This ring joins an airship's steerable propeller drive to its soft tail. Datum: the ship's axis and the ring's front face.

- Behind it: twelve battens, every 30° from the top, 20 mm square. Each is held by M5 screws at radii 364 and 392.
- In front: a lower foot with M8 threads 376 mm below the axis, at ±55 and ±95 mm sideways, and an upper foot with M6 threads 372 mm above, at ±25 and ±60.
- Two cable bushings for 30 mm holes, at radius 385, 20° each side of the bottom.
- Room: the hull's rim has a radius of 454 mm. The drive sweeps a sphere of 335 mm radius, centred 125 mm ahead.

The feet push and pull with 575 N each, fore and aft. The lower foot alone also brings in 430 N·m of yaw torque. The drive weighs about 64 kg. Two a year.

The two room limits leave a band between radius 310 and 454. The ring takes 345 to 415: 690 mm inside, 830 mm outside. The drive's sphere then clears its inner corner by 32 mm.

Thickness comes from the yaw torque: 430 N·m puts 1.7 kN on each outer screw of the lower foot and 1.0 kN on each inner one. The foot's push of 575 N adds 0.14 kN to each. Between two battens, 189 mm apart sideways, that bends the ring with 1.25 kN × 94 mm = 118 N·m. At a screw hole 61 mm of width is left, 10 mm thick: 116 MPa, within 6061-T6.

It is flat, so it is laser-cut from plate; two a year would not pay for a forging. The batten holes are drilled and tapped M5 in the ring itself, which saves 24 nuts in a closed tail. For the feet's screws the ring has clearance holes of 9 and 6.6 mm. The outer and inner rims are chamfered 0.3 mm because cables and fabric lie close by.

The model, in build123d:

```python
"""Stern ring. Its front face is z = 0; z points aft and x points down."""

from math import cos, radians, sin
from build123d import *

KEEL = 180
BATTENS = 12
BATTEN_HOLES = (392, 364)
RING_OD, RING_ID, RING_T, RING_CABLE_D, RING_CABLE_R, RING_CABLE_ANGLES = 830, 690, 10, 30, 385, (160, 200)
FOOT_T = 20
FOOT_SCREWS = (-95, -55, 55, 95)
UPPER_FOOT_SCREWS = (-60, -25, 25, 60)
REDUCER_FLANGE = 14
OUTPUT_Z = 30
CONNECTOR = 16
OUTPUT_FLANGE_T = 6
YOKE_T = 12
YAW_OUTPUT = -360
CRADLE_Y = 107
GLAND = 20
THREADS = {3: (0.5, 2.5, 3.4, 5.5, 2.5), 4: (0.7, 3.3, 4.5, 7, 3), 5: (0.8, 4.2, 5.5, 8.5, 4), 6: (1, 5, 6.6, 10, 5), 8: (1.25, 6.8, 9, 13, 6), 12: (1.75, 10.2, 13.5, 18, 10),
           CONNECTOR: (1.5, 14.5), GLAND: (1.5, 18.5)}
EDGE_BREAK = 0.3
PITCH_SEAT = CRADLE_Y + OUTPUT_FLANGE_T + OUTPUT_Z
CHEEK_Y = PITCH_SEAT - REDUCER_FLANGE
CHEEK_H = REDUCER_FLANGE - OUTPUT_Z - YAW_OUTPUT
FOOT_TOP = YAW_OUTPUT - OUTPUT_FLANGE_T
UPPER_FOOT_TOP = CHEEK_H + YOKE_T + CHEEK_Y - CRADLE_Y  # the upper foot's top face, above the ship's axis
UP = (Align.CENTER, Align.CENTER, Align.MIN)
DOWN = (Align.CENTER, Align.CENTER, Align.MAX)


def circle_of(diameter, count, start=0):
    return [(diameter / 2 * cos(radians(start + 360 * k / count)), diameter / 2 * sin(radians(start + 360 * k / count))) for k in range(count)]


def clear(thread):
    return THREADS[thread][2]


def holes(plane, spots, diameter, depth):
    with Locations(plane), Locations(*spots):
        Cylinder(diameter / 2, depth, align=DOWN, mode=Mode.SUBTRACT)


def top(z):
    return Plane.XY.offset(z)


def make_plate(outside, thickness, bore=0, spots=(), hole=0):
    """A flat disc or ring with a pattern of holes."""
    with BuildPart() as plate:
        Cylinder(outside / 2, thickness, align=UP)
        if bore:
            Hole(bore / 2)
        if spots:
            holes(top(thickness), spots, hole, thickness)
    return plate.part


BATTEN_SPOTS = [spot for r in BATTEN_HOLES for spot in circle_of(2 * r, BATTENS)]
FOOT_SPOTS, UPPER_FOOT_SPOTS = [(FOOT_T / 2 - FOOT_TOP, y) for y in FOOT_SCREWS], [(YOKE_T / 2 - UPPER_FOOT_TOP, y) for y in UPPER_FOOT_SCREWS]
RING_CABLE_SPOTS = [circle_of(2 * RING_CABLE_R, 1, angle - KEEL)[0] for angle in RING_CABLE_ANGLES]


def stern_ring_blank():
    with BuildPart() as ring:
        add(make_plate(RING_OD, RING_T, RING_ID, BATTEN_SPOTS, 5))
        holes(top(RING_T), FOOT_SPOTS, clear(8), RING_T)
        holes(top(RING_T), UPPER_FOOT_SPOTS, clear(6), RING_T)
        holes(top(RING_T), RING_CABLE_SPOTS, RING_CABLE_D, RING_T)
    return ring.part


ring = stern_ring_blank()

with BuildPart() as broken:
    add(ring)
    chamfer(broken.edges().filter_by(GeomType.CIRCLE).sort_by(SortBy.RADIUS)[-4:], EDGE_BREAK)

result = broken.part
```
